When the player lets go of a metronome's key, this wheel keeps the mainspring from unwinding.

- It sits on the winding arbor, on a square 4.4 mm across whose corners are turned to 5.8 mm, against a shoulder. The end of the square is upset over it, and the arbor runs on as an M4 thread for the key.
- The pawl is 1.5 mm thick. It pivots 13 mm in front of the arbor's axis and 8 mm above it. Its end meets the wheel straight above the axis, dropping to 6.8 mm from it, and it can lift at least 1.8 mm.
- Seen from the key, winding is clockwise, with the front on the left. The pawl must ride over freely that way and lock the other way.
- The key may spring back by 25° at most.
- Holding torque: 24 N mm in use, 300 N mm after a forced turn.
- The pawl's boss leaves 11 mm of radius free.
- 100,000 a year.

Eighteen teeth give steps of 20°, inside the 25° allowed. Each tooth has a radial locking face from 6.8 to 8 mm radius, and a long slope behind it that lifts the pawl by 1.2 mm, well within its travel. The root matches the depth to which the pawl drops.

After a forced turn the pawl holds 300/6.8 = 44 N. A tooth is about 2.1 mm long at its root and 1.5 mm thick, so the shear is only 14 MPa. Wear matters more than strength, because every winding drags the pawl over the teeth. So the wheel is C45, blanked in one stroke with its hole and hardened to 48 HRC.

It is as thick as the pawl. The square hole is 4.45 mm across, a close fit on the arbor, and leaves over 3 mm of metal between its corners and the tooth roots.

CAD program (OpenSCAD, mm):

```openscad
// Ratchet.

$fn = 96;

ARBOR_SQUARE = 4.4;
RATCHET_R = 8;
RATCHET_ROOT = 6.8;
RATCHET_TEETH = 18;
RATCHET_T = 1.5;

function polar(r, angle) = [r * cos(angle), r * sin(angle)];

step = 360 / RATCHET_TEETH;
tooth = [[RATCHET_R, -2], [RATCHET_R, 0], [RATCHET_ROOT, 0], [RATCHET_ROOT, 2]];
points = [
    for (k = [0 : RATCHET_TEETH - 1])
        for (p = tooth)
            polar(p[0], 90 + k * step + p[1])
];

linear_extrude(height = RATCHET_T)
    difference() {
        polygon(points);
        square(ARBOR_SQUARE + 0.05, center = true);
    }
```
